- Warms a microplate (127.76 x 85.48 mm) from above while it is moved about under a measuring head.
- The heat comes from a stick-on mat, 200 x 30 x 1.5 mm, 20 W, at up to 55 °C. Little of it should reach the head's optics.
- Datum: underside of the head's base plate, on its midline, level with the two light tubes.
- The tubes are 16 mm across, 23 mm left and 70 mm right. They hang down 7 and 13.5 mm.
- A height sensor, 6 mm across, hangs down 7 mm at 74 mm right and 46 mm in front, and must see the microplate.
- Two screw heads, 7 mm across, hang down 4 mm at 61 and 79 mm right, both 15 mm in front.
- The microplate's top comes as close as 13.65 mm below the datum.
- Room: 135 mm to the left, where a motor passes.
- 200 readers a year, one in each.

The mat is a narrow strip, but the microplate needs even warmth, so the plate has to spread the heat. It is 200 mm long like the mat and 118 mm deep. The mat fits on the clear strip behind the tubes, which leaves 72 mm to the front edge. About 12 W flow that way; in 3 mm of aluminium, at 138 W/m K, that costs 12 x 0.072 / (2 x 138 x 0.0006) = 5 K. At 1 mm it would be about 16 K.

Three millimetres also leave 10.65 mm of height, to be shared between an air gap toward the optics and the microplate's clearance. The gap also has to take the 1.5 mm mat and the 4 mm screw heads. At 5 mm it clears the heads by 1 mm and leaves 5.65 mm over the microplate.

The tubes pass through 18 mm holes and the sensor through 8.4 mm, so about 1 mm of air keeps them from touching warm metal. Four M3 screws near the corners are countersunk from below. The outline is cut from 5052 sheet and needs no bend.

The model, in FreeCAD:

```python
"""Heater plate. Its underside is at z = 0; y = 0 lies 120 mm behind the light tubes, and the front is toward -y."""

import FreeCAD as App
import Part
from FreeCAD import Vector


def grid(x, y, dx, dy):
    return sorted({(x + i * dx / 2, y + j * dy / 2) for i in (-1, 1) for j in (-1, 1)})


BEAM_Y = -120
EMIT_X = -23
GLOW_X = 70
HEAD_FRONT = -178
PLATE_SENSOR = (74, -166)
HEATER_T = 3
HEATER_BOLTS = grid(0, -119, 184, 102)
TUBE_D = 16
CLEAR = {3: 3.4, 4: 4.5, 5: 5.5, 6: 6.6, 8: 8.4}


def slab(x0, x1, y0, y1, z0, z1, r):
    """A block between limits, its upright edges rounded by r."""
    block = Part.makeBox(x1 - x0, y1 - y0, z1 - z0, Vector(x0, y0, z0))
    upright = [e for e in block.Edges if abs(e.CenterOfMass.z - (z0 + z1) / 2) < 1e-6]
    return block.makeFillet(r, upright)


def rods(points, d, length):
    """Cylinders that run up from each point at z = 0."""
    return [Part.makeCylinder(d / 2, length, Vector(x, y, 0)) for x, y in points]


def countersunk(points, depth):
    """Holes for ISO 10642 M3."""
    return rods(points, CLEAR[3], depth) + [Part.makeCone(3.36, 1.7, 1.66, Vector(x, y, 0)) for x, y in points]


plate = slab(-100, 100, HEAD_FRONT, -60, 0, HEATER_T, 5)
tools = countersunk(HEATER_BOLTS, HEATER_T)
tools += rods([(EMIT_X, BEAM_Y), (GLOW_X, BEAM_Y)], TUBE_D + 2, HEATER_T)
tools += rods([PLATE_SENSOR], CLEAR[8], HEATER_T)
for tool in tools:
    plate = plate.cut(tool)

result = plate.removeSplitter()
Part.show(result)
```
